A tractor's lower link can drag its hitch pin sideways out of our log grapple until the ball hangs far from the plate that supports the pin. Please design the loose piece that prevents it.

The pin is 21.9 mm thick and comes through a 22.4 mm hole in a 6 mm ear. Measured from the ear's inner face, the middle of the linch pin's cross hole is at 53 mm, and the linch pin's head reaches 6 mm back toward the ear. Your piece fills the space between ear and linch pin, with about 1 mm of play. In the worst case the whole link force of 8.3 kN pushes along it. It must slip on and off by hand after a winter outdoors. We fit two to each grapple, 600 a year.

The free space is 53 − 6 = 47 mm, so a plain sleeve 46 mm long leaves the 1 mm of play.

Its bore is 22.4 mm, half a millimetre over the pin, so that dirt and plating don't make it stick. The outside must be clearly larger than the ear's 22.4 mm hole, or the sleeve would creep into it. At 32 mm it has a wall of 4.8 mm and bears on the ear all round. The full 8.3 kN over its 410 mm² section gives only 20 MPa.

The linch pin's head touches the end face on one side only, so I use C45 rather than a softer steel. This contact also sets the outside. The head is 10 mm wide and meets 3.8 mm of flat face between the chamfers, about 38 mm², so 8.3 kN presses there with about 220 MPa, and normalised C45 yields at a little over 300 MPa. An outside of 28 mm would leave only 1.8 mm of flat face, 18 mm² and about 460 MPa. The end would dent, and a burr could bind on the pin. Turning gives bore, outside and both faces with no tooling. Small 0.5 mm chamfers keep the edges from cutting fingers or scraping the pin, and zinc plating protects it outdoors.

CAD program (FreeCAD, mm):

```python
"""Pin spacer, along Z. The origin is at mid-length. The ends, at z = -23 and 23, are alike, and either may bear on the ear's inner face."""

import FreeCAD as App
import Part
from FreeCAD import Vector

LEAD_IN = 1  # ring()'s usual chamfer at the bore; this sleeve takes 0.5 instead
PIN_SPACER_D = 32  # leaves 3.8 mm of flat end face under the linch pin's head
LOWER_HOLE_D = 22.4
PIN_SPACER_L = 46  # between the inner ear and the linch pin, so that a link can't draw its pin outward


def circles(shape, radius):
    return [e for e in shape.Edges if isinstance(e.Curve, Part.Circle) and abs(e.Curve.Radius - radius) < 1e-6]


def ring(outside, bore, z0, z1, edge=0.5, mouth=LEAD_IN):
    """A plain bush with chamfered edges and mouths."""
    a, b = bore / 2, outside / 2
    bush = Part.makeCylinder(b, z1 - z0, Vector(0, 0, z0)).cut(Part.makeCylinder(a, z1 - z0, Vector(0, 0, z0)))
    bush = bush.makeChamfer(edge, circles(bush, b))
    return bush.makeChamfer(mouth, circles(bush, a))


length = PIN_SPACER_L

sleeve = ring(PIN_SPACER_D, LOWER_HOLE_D, -length / 2, length / 2, mouth=0.5)

result = sleeve
Part.show(result)
```
